Dry housing for the drives of a pool cleaner, 3 m under water; 20,000 a year. Datum: pool floor under the robot's middle; x rearward, z up, mm.

- Gearmotors, left and right: Ø8 shafts along y at x −115.7, z 99.7; faces y ±101.5; Ø37 gearboxes 7 above the shafts; four M3 on Ø31 about the gearbox axis, at 0/60/120/180° over the top, put in from outside under bonded sealing washers of Ø7.5.
- Two 8 × 16 × 7 lip seals per shaft.
- Chassis bushes, bore 22.5, slip over the seal housings from y ±115 and place the box.
- Pump motor Ø57 at x −68, down to z 96.
- Board 51 × 190 at x −63.5, underside z 75; screws ±20.5 by 0/±90.
- Cover: flat, z 132; screws x −147.5/−24.5, y ±30/±85, and x −76, y ±113.5; O-ring cord 3.5.
- Chassis feet: x −70/−46, y ±93, z 48.
- Thread-forming screws: 4.2 mm for cover and feet, 2.9 mm for the board.
- Front roller's arch: radius 49 about x −148.3, z 42.

Three metres of water press with 0.03 N/mm². Taken as a plate of 100 × 204 mm, a 3.2 mm floor sees 0.61 × 0.03 × 100² / 3.2² = 18 MPa. PBT-GF30 carries that easily, and it takes up so little water that the sealing faces keep their shape.

The room follows its contents: 100 × 204 mm in plan and 69 mm deep. Toward the front the floor rises at 30° to clear the roller's arch.

The O-ring lies in a groove 4.7 mm wide and 2.7 mm deep, which squeezes its 3.5 mm cord by 23%. No parting line crosses the groove, and all ten cover screws stand outside it.

On each side a housing of 22.6 mm holds the two lip seals in one bore. Its outside fits the chassis bush, so shaft and bush share a centre. Two slides form these housings. Narrow pads inside stand square to the shaft, where the drafted wall would tilt the gearbox. Each runs down to z 89, where the wall meets its face, or to the sloping floor where that comes first. Pads that ended 4 mm below their screws would stand 0.14 and 0.28 mm proud of the wall there; the core would catch under them as it draws upward, and glass-filled PBT may tear. The pads' faces have no draft over up to 34 mm, so the core is polished there along its draw. The feet and board posts have blind pilots.

The part in build123d (millimetres):

```python
"""Motor box."""

import math
from build123d import *

SIDES = (-1, 1)
DRAFT = math.tan(math.radians(0.6))  # on ribs, bosses, bores and hidden walls
FAR = 300  # beyond every piece
BOSS = 8.4
PILOT = 3.3
SMALL_BOSS = 6.4
SMALL_PILOT = 2.3
TRACK_PITCH, TRACK_TEETH, WHEEL_TEETH = 9.75, 96, 39  # they set the distance between the axles
AXLE_X, AXLE_Z = (TRACK_TEETH - WHEEL_TEETH) * TRACK_PITCH / 4, 66.5
SIDE_Y = 138  # outer face of the chassis
MODULE = 1.5
RING_TEETH = 70
DRIVE_TEETH = 16
DRIVE_OFFSET, DRIVE_ANGLE = MODULE * (RING_TEETH - DRIVE_TEETH) / 2, 55
DRIVE_X = -AXLE_X + DRIVE_OFFSET * math.cos(math.radians(DRIVE_ANGLE))
DRIVE_Z = AXLE_Z + DRIVE_OFFSET * math.sin(math.radians(DRIVE_ANGLE))
BOX_X, BOX_Y, BOX_FLOOR, BOX_TOP, BOX_WALL, BOX_R = (-136, -36), 102, 63, 132, 3.2, 3
GROOVE = (4.7, 2.7)
BOX_SCREWS = [(x, s * y) for x in (BOX_X[0] - 11.5, BOX_X[1] + 11.5) for y in (30, 85) for s in SIDES] + [(-76, s * (BOX_Y + 11.5)) for s in SIDES]
BOX_FEET, FOOT_Z = [(x, s * 93) for x in (-70, -46) for s in SIDES], 48
SEAL = (16, 7)
NOSE_D = 22.6
GEARBOX_Y = BOX_Y - 0.45  # the gearbox's face
GEARBOX_RISE = 7
GEARBOX_PCD = 31
GEARBOX_HOLES = (0, 60, 120, 180)
GEARBOX_PAD = 4
BOARD_X = -63.5
BOARD_Z = 75
BOARD_HOLES = [(x, y) for x in (-20.5, 20.5) for y in (-90, 0, 90)]
UP, DOWN = (0, 0, 1), (0, 0, -1)


def polar(r, angle):
    return r * math.cos(math.radians(angle)), r * math.sin(math.radians(angle))


def taper(at, way, length, d, draft=DRAFT):
    """A round boss or core pin that is d across at its root and thinner toward its tip."""
    plane = Plane(at, z_dir=way)
    return Solid.make_cone(d / 2, d / 2 - draft * length, length, plane) if draft else Solid.make_cylinder(d / 2, length, plane)


def pin(at, way, length, d):
    return taper(at, way, length, d, 0)


def pilot(at, way, length, d):
    """A cored hole for a thread-forming screw: d where the thread grips."""
    return taper(at, way, length, d + 12 * DRAFT)


def block(x, y, z):
    return Solid.make_box(x[1] - x[0], y[1] - y[0], z[1] - z[0], Plane((x[0], y[0], z[0])))


def slab(at, size, radius, high, draft=DRAFT, way=UP):
    """A rounded block, of that size at its root, which tapers toward its tip."""
    root, less = Plane(at, x_dir=(1, 0, 0), z_dir=way), draft * high
    with BuildPart() as part:
        for plane, inset in ((root, 0), (root.offset(high), less)):
            with BuildSketch(plane):
                if radius:
                    RectangleRounded(size[0] - 2 * inset, size[1] - 2 * inset, radius - inset)
                else:
                    Rectangle(size[0] - 2 * inset, size[1] - 2 * inset)
        loft(ruled=True)
    return part.part


def across(points, y=(-FAR, FAR)):
    """An outline in the side view, (x, z) or (x, z, corner radius), drawn out across the robot."""
    with BuildPart() as part:
        with BuildSketch(Plane.XZ.offset(-y[1])) as outline:
            Polygon(*[p[:2] for p in points], align=None)
            for p in points:
                if len(p) > 2:
                    fillet(outline.vertices().sort_by_distance((p[0], p[1], 0))[0], p[2])
        extrude(amount=y[1] - y[0], dir=(0, -1, 0))
    return part.part


def turned(points, at=(0, 0, 0)):
    """An outline (r, z) revolved about the upright through at."""
    with BuildPart() as part:
        with BuildSketch(Plane.XZ):
            Polygon(*points, align=None)
        revolve(axis=Axis.Z)
    return part.part.translate(at)


def hub(x, z, side, angle=0, y=SIDE_Y):
    """A place on an axis across the robot: its z points outward, its x at angle in the side view."""
    dx, dz = polar(1, angle)
    return Location(Plane((x, side * y, z), x_dir=(dx, 0, dz), z_dir=(0, side, 0)))


BOX_MIDDLE, BOX_SIZE = sum(BOX_X) / 2, (BOX_X[1] - BOX_X[0], 2 * BOX_Y)
GROOVE_AT = 4.9  # from the inside of the box
GEARBOX_SCREWS = [(GEARBOX_RISE + y, x) for x, y in (polar(GEARBOX_PCD / 2, a) for a in GEARBOX_HOLES)]  # in the gearmotor's frame
SEAL_DEEP = 2 * SEAL[1] + 0.5


def box_slab(grow, z, high, draft=0, way=UP):
    return slab((BOX_MIDDLE, 0, z), [v + 2 * grow for v in BOX_SIZE], BOX_R + grow, high, draft, way)


def box_hull(grow):
    """The box's room, or its outside; the floor rises at 30 degrees over the front roller."""
    knee, rise = -78 - grow * math.tan(math.radians(15)), math.tan(math.radians(30))
    floor = across([(0, BOX_FLOOR - grow), (0, 140), (-160, 140), (-160, BOX_FLOOR - grow + (160 + knee) * rise), (knee, BOX_FLOOR - grow)])
    return box_slab(grow, BOX_TOP, BOX_TOP - BOX_FLOOR + 5, DRAFT, DOWN) & floor


def box_room():
    """Under each of the gearboxes' screws a narrow pad stands square to the shaft; it runs down into the drafted wall or the floor, so that the core draws upward."""
    pads = [gearmotor_place(s) * block((BOX_FLOOR - DRIVE_Z, x + 3), (y - 2.6, y + 2.6), (0, 2)) for s in SIDES for x, y in GEARBOX_SCREWS]
    return box_hull(0).cut(*pads)


def groove():
    return box_slab(GROOVE_AT + GROOVE[0] / 2, BOX_TOP, GROOVE[1], way=DOWN).cut(box_slab(GROOVE_AT - GROOVE[0] / 2, BOX_TOP, GROOVE[1], way=DOWN))


def seal_seat(z):
    """Bore for two lip seals from z up, with a lead-in."""
    r = SEAL[0] / 2 - 0.04
    return turned([(0, z), (r - DRAFT * SEAL_DEEP, z), (r, z + SEAL_DEEP - 0.5), (r + 0.4, z + SEAL_DEEP), (0, z + SEAL_DEEP)])


def gearmotor_place(side):
    return hub(DRIVE_X, DRIVE_Z, side, 90, GEARBOX_Y)


def box_side_holes(side):
    holes = [seal_seat(GEARBOX_PAD), pin((0, 0, 0), UP, GEARBOX_PAD, 12.2)] + [pin((x, y, 0), UP, GEARBOX_PAD, 3.2) for x, y in GEARBOX_SCREWS]
    return [gearmotor_place(side) * hole for hole in holes]


def box_top_holes():
    return ([pilot((x, y, BOX_TOP), DOWN, 12, PILOT) for x, y in BOX_SCREWS]
            + [pilot((BOARD_X + x, y, BOARD_Z), DOWN, 9, SMALL_PILOT) for x, y in BOARD_HOLES])


with BuildPart() as box:
    add([box_hull(BOX_WALL), box_slab(GROOVE_AT + 4.5, BOX_TOP, GROOVE[1] + 2.6, 0.02, DOWN)])
    add([taper((x, y, BOX_TOP), DOWN, 12, BOSS + 0.2) for x, y in BOX_SCREWS])
    add([taper((x, y, BOX_FLOOR - 1), DOWN, BOX_FLOOR - 1 - FOOT_Z, BOSS + 0.3) for x, y in BOX_FEET])
    for side in SIDES:
        add(across([(DRIVE_X - 19.5, BOX_TOP - 4), (DRIVE_X - 19.5, DRIVE_Z - 5), (DRIVE_X, DRIVE_Z - 14), (DRIVE_X + 20, DRIVE_Z - 14), (DRIVE_X + 20, BOX_TOP - 4)],
                   sorted((side * GEARBOX_Y, side * (GEARBOX_Y + GEARBOX_PAD)))))
        add(gearmotor_place(side) * taper((0, 0, GEARBOX_PAD), UP, SEAL_DEEP, NOSE_D))
    add([box_room(), groove()], mode=Mode.SUBTRACT)
    add([taper((BOARD_X + x, y, BOX_FLOOR - 1), UP, BOARD_Z - BOX_FLOOR + 1, SMALL_BOSS + 0.2) & box_hull(1) for x, y in BOARD_HOLES])
    add(box_side_holes(-1) + box_side_holes(1) + box_top_holes(), mode=Mode.SUBTRACT)
    add([pilot((x, y, FOOT_Z), UP, BOX_FLOOR - FOOT_Z - 2.8, PILOT) for x, y in BOX_FEET], mode=Mode.SUBTRACT)

result = box.part
```
